A router's welded cross base has a diagonal brace at each corner, and we need the piece that joins the two braces at the front, and again at the rear, 120 a year. From the machine's centre line, the braces' outer faces end 498 mm to each side and turn back at 40 degrees; they are 120 mm square, with undersides 65 mm and tops 185 mm above the floor. Two bed seats, 240 x 100 mm, are welded on top, centred 380 mm to each side, and bring down up to 30 kN together from the loaded table, while the nearest levelling feet stand just outside the braces, on plates welded under them, 653 mm from the centre line.

The tie has to continue the braces without a step, so it is the same 120 mm square hollow section, in S235. Each end is sawn at 20 degrees, half of the 40 degree turn, so that both tubes show the same face at the joint and the weld runs all round. That makes it 996 mm long on the outer face and 908 mm on the inner. The seats reach 500 mm from the centre line, across these joints, so the weld is ground flush on top before they go on.

Each seat brings 15 kN at 273 mm from its foot, a moment of 4.1 kN·m. With an 8 mm wall and rounded corners the section modulus is 121,000 mm³, so the stress is about 34 MPa. That is low for S235, and what counts here is that the bed doesn't sink. As a beam on the two feet, 1306 mm apart, with a second moment of area of 7.26 million mm⁴, the tie lets the seats down by 15,000 x 273² x (3 x 1306 - 4 x 273) / (6 x 210,000 x 7,260,000) = 0.35 mm. The brief sets no limit for this, so settle with the router's designer whether the bed may sink that far before the tube is ordered.

The seats need no holes, since they are welded on. But the tie needs a vent: the far ends of the braces are closed by the base's main tubes, so without one hot gas could only blow out through the last weld. A 9 mm hole therefore goes through the inner side wall, at mid-length and mid-height, where bending hardly stresses it; this vents both braces too. Two saw cuts and that hole make the piece, and it is painted with the finished base.

The part in FreeCAD (millimetres):

```python
"""Base tie. X = 0 is the machine's centre line, Z = 0 the tube's mid-height, 125 mm above the floor; the outer face is at Y = -60."""

import FreeCAD as App
import Part
from FreeCAD import Vector
from math import cos, radians, sin, tan


def pm(*sizes):
    """Each size to both sides of the middle."""
    return [side * size for size in sizes for side in (-1, 1)]


BASE_Y = 425
BASE_H = 120
BRACE_X, BRACE_ANGLE, BRACE_WALL, TIE_Y = 1195, 40, 8, 950
BRACE_L = (TIE_Y + BASE_H / 2 - BASE_Y) / sin(radians(BRACE_ANGLE))
TIE_X = BRACE_X - BRACE_L * cos(radians(BRACE_ANGLE))
BRACE_MITRES, TIE_MITRES = (BRACE_ANGLE / 2, BRACE_ANGLE - 90), (BRACE_ANGLE / 2, -BRACE_ANGLE / 2)
BRACE_ENDS = [at + BASE_H / 2 * tan(radians(a)) for at, a in zip((0, BRACE_L), BRACE_MITRES)]
TIE_ENDS = pm(TIE_X - BRACE_ENDS[0])


def rounded_bar(w, h, radius, start, length):
    """Bar along X with its four long edges rounded."""
    bar = Part.makeBox(length, w, h, Vector(start, -w / 2, -h / 2))
    return bar.makeFillet(radius, [e for e in bar.Edges if e.BoundBox.XLength > length / 2])


def box_tube(w, h, wall, ends, mitres=(0, 0)):
    """EN 10210 hollow section along X, with mitred ends."""
    start, length = ends[0] - w, ends[1] - ends[0] + 2 * w
    outer = rounded_bar(w, h, 1.5 * wall, start, length)
    inner = rounded_bar(w - 2 * wall, h - 2 * wall, 0.5 * wall, start, length)
    (x0, x1), (t0, t1) = ends, [tan(radians(mitre)) for mitre in mitres]
    outline = Part.makePolygon([
        Vector(x0 - w * t0, -w, -h),
        Vector(x1 - w * t1, -w, -h),
        Vector(x1 + w * t1, w, -h),
        Vector(x0 + w * t0, w, -h),
        Vector(x0 - w * t0, -w, -h),
    ])
    between_mitres = Part.Face(outline).extrude(Vector(0, 0, 2 * h))
    return outer.cut(inner).common(between_mitres)


tie = box_tube(BASE_H, BASE_H, BRACE_WALL, TIE_ENDS, TIE_MITRES)
# vent in the inner wall, for the braces too
vent = Part.makeCylinder(9 / 2, BRACE_WALL, Vector(0, BASE_H / 2, 0), Vector(0, -1, 0))
tie = tie.cut(vent)

result = tie
Part.show(result)
```
